Design the moving jaw of an eyelash curler, which holds a soft pad and slides on two posts. Datum: the centre of the pad's arc, at the jaw's underside.

The pad is 3.1 mm wide and 4.35 mm high, on an 18.6 mm radius over 100°. A bead stands out 0.1 mm along each side over the middle 70°, and notches underneath clear the link's peened tips. It must stay put in use, pull out by hand, and stand at least 1.3 mm proud. The posts are 2.4 mm round, 16 mm either side of the middle and 10.4 mm from the datum towards the arc's crown. They lean 11.5° from square when the jaw is shut. Over its 7.8 mm slide and the squeeze the jaw tips by 2° in all, which keeps the lean between 10° and 12°. Fixed sleeves round the posts begin 3.9 mm above the underside, and a squeeze lifts the jaw by 0.9 mm.

A link pushes from below with 50 N through two 1.5 mm wire tips, 6.2 mm either side and 17.5 mm towards the crown, parallel to the posts. Each has a 2.2 mm collar under the jaw's floor, which takes the push, and is peened inside.

Quantity: 500,000 a year.

A curved trough grips the pad over the middle 77° of its 100°; beyond that the outer wall runs straight to the ears and lets go of the pad's ends. At this volume the trough can be drawn from one piece of sheet. DC01, 0.46 mm thick, is soft enough for the draw. The inside is 2.9 mm wide, so the pad is squeezed by 0.2 mm, and by 0.4 mm at its beads, and needs no glue. The wall is 3.3 mm high in the middle, which leaves 1.5 mm of pad proud. The floor's inside corners have 0.5 mm radius.

Towards the posts the wall ramps down to a 1.1 mm rim round each ear. At the full 3.3 mm it would hit the sleeves in a hard squeeze; the low rim leaves almost 2 mm.

The ear holes are 2.8 mm. A 2.4 mm post leaning about 12° through the sheet takes up 2.55 mm, so about 0.25 mm stays free and the jaw can tip without binding. The ears keep 1 mm of metal round the hole. The link's holes are 1.7 mm. All four are pierced after drawing, so the draw can't distort them.

The model, in FreeCAD:

```python
"""Carrier."""

from math import acos, asin, cos, degrees, radians, sin, sqrt

import FreeCAD as App
import Part
from FreeCAD import Vector

WIRE = 2.4
POST_X = 16
CARRIER_T = 0.46
TROUGH_R, TROUGH_H = 18.6, 3.3
TROUGH_W = 2.9
FLOOR_R = 0.5  # inside
EAR_R, EAR_H = 2.4, 1.1
EAR_HOLE = WIRE + 0.4  # lets the carrier tip as it slides
WALL_X, WALL_H, RAMP, RAMP_R = 14.2, 2.7, 2.4, 1.5  # the outer wall falls gently to here, then down a ramp to the ear's rim
INNER_RAMP_Y = -12.6  # the inner wall's ramp
EAR_REACH = TROUGH_R - TROUGH_W / 2 - CARRIER_T + EAR_R  # from the trough's centre
EAR_Y = -sqrt(EAR_REACH**2 - POST_X**2)
LINK_TIP_X = 6.2
TIP_HOLE = 1.7
TIP_Y = -sqrt(TROUGH_R**2 - LINK_TIP_X**2)  # on the trough's centre line


def tip_centres():
    return [Vector(side * LINK_TIP_X, TIP_Y, 0) for side in (-1, 1)]


def on_arc(radius, angle):
    """(x, y) on an arc about the origin, so many degrees from its crown at -y."""
    return Vector(radius * sin(radians(angle)), -radius * cos(radians(angle)), 0)


def carrier_outline(inset=0):
    """The trough from above, about its centre: the outer wall runs off its arc straight into the ears."""
    inner, outer = TROUGH_R - TROUGH_W / 2 - CARRIER_T, TROUGH_R + TROUGH_W / 2 + CARRIER_T
    ear = degrees(asin(POST_X / EAR_REACH))
    run_off = ear - degrees(acos((outer - EAR_R) / EAR_REACH))
    centre, r = on_arc(EAR_REACH, ear), EAR_R - inset
    a, b, c = on_arc(outer - inset, run_off), centre + on_arc(r, run_off), centre - on_arc(r, ear)
    left_a, left_b, left_c = [Vector(-p.x, p.y, 0) for p in (a, b, c)]
    edges = [
        Part.LineSegment(a, b).toShape(),
        Part.Arc(b, Vector(centre.x + r, centre.y, 0), c).toShape(),
        Part.Arc(c, Vector(0, -(inner + inset), 0), left_c).toShape(),
        Part.Arc(left_c, Vector(-centre.x - r, centre.y, 0), left_b).toShape(),
        Part.LineSegment(left_b, left_a).toShape(),
        Part.Arc(left_a, Vector(0, -(outer - inset), 0), a).toShape(),
    ]
    return Part.Face(Part.Wire(edges))


def trough_form(inset, height):
    """The outside of the trough (inset 0) or its inside (inset by the wall)."""
    form = carrier_outline(inset).extrude(Vector(0, 0, height - inset))
    floor_edges = [e for e in form.Edges if abs(e.CenterOfMass.z) < 1e-5]
    form = form.makeFillet(FLOOR_R + CARRIER_T - inset, floor_edges)
    return form.translated(Vector(0, 0, inset))


def ear_centres():
    return [Vector(side * POST_X, EAR_Y, 0) for side in (-1, 1)]


front_points = [
    Vector(WALL_X, 0, WALL_H),
    Vector(WALL_X + RAMP, 0, EAR_H),
    Vector(EAR_REACH, 0, EAR_H),
    Vector(EAR_REACH, 0, -1),
    Vector(-EAR_REACH, 0, -1),
    Vector(-EAR_REACH, 0, EAR_H),
    Vector(-WALL_X - RAMP, 0, EAR_H),
    Vector(-WALL_X, 0, WALL_H),
]
front_edges = [Part.LineSegment(p, q).toShape() for p, q in zip(front_points, front_points[1:])]
front_edges.append(Part.Arc(front_points[-1], Vector(0, 0, TROUGH_H), front_points[0]).toShape())
front = Part.Face(Part.Wire(front_edges)).extrude(Vector(0, -2 * TROUGH_R, 0))
ramp_edges = [
    e
    for e in front.Edges
    if abs(e.CenterOfMass.y + TROUGH_R) < 1e-5 and abs(e.CenterOfMass.x) < EAR_REACH - 1
]
front = front.makeFillet(RAMP_R, ramp_edges)

inner_ramp = Part.Face(
    Part.makePolygon(
        [
            Vector(-EAR_REACH, INNER_RAMP_Y, TROUGH_H),
            Vector(-EAR_REACH, INNER_RAMP_Y + RAMP, EAR_H),
            Vector(-EAR_REACH, 0, EAR_H),
            Vector(-EAR_REACH, 0, TROUGH_H),
            Vector(-EAR_REACH, INNER_RAMP_Y, TROUGH_H),
        ]
    )
).extrude(Vector(2 * EAR_REACH, 0, 0))

ear_holes = [Part.makeCylinder(EAR_HOLE / 2, TROUGH_H, p) for p in ear_centres()]
tip_holes = [Part.makeCylinder(TIP_HOLE / 2, TROUGH_H, p) for p in tip_centres()]

result = trough_form(0, TROUGH_H + 1).cut(trough_form(CARRIER_T, TROUGH_H + 1))
result = result.common(front).cut(inner_ramp)
for hole in ear_holes + tip_holes:
    result = result.cut(hole)
result = result.removeSplitter()

Part.show(result)
```
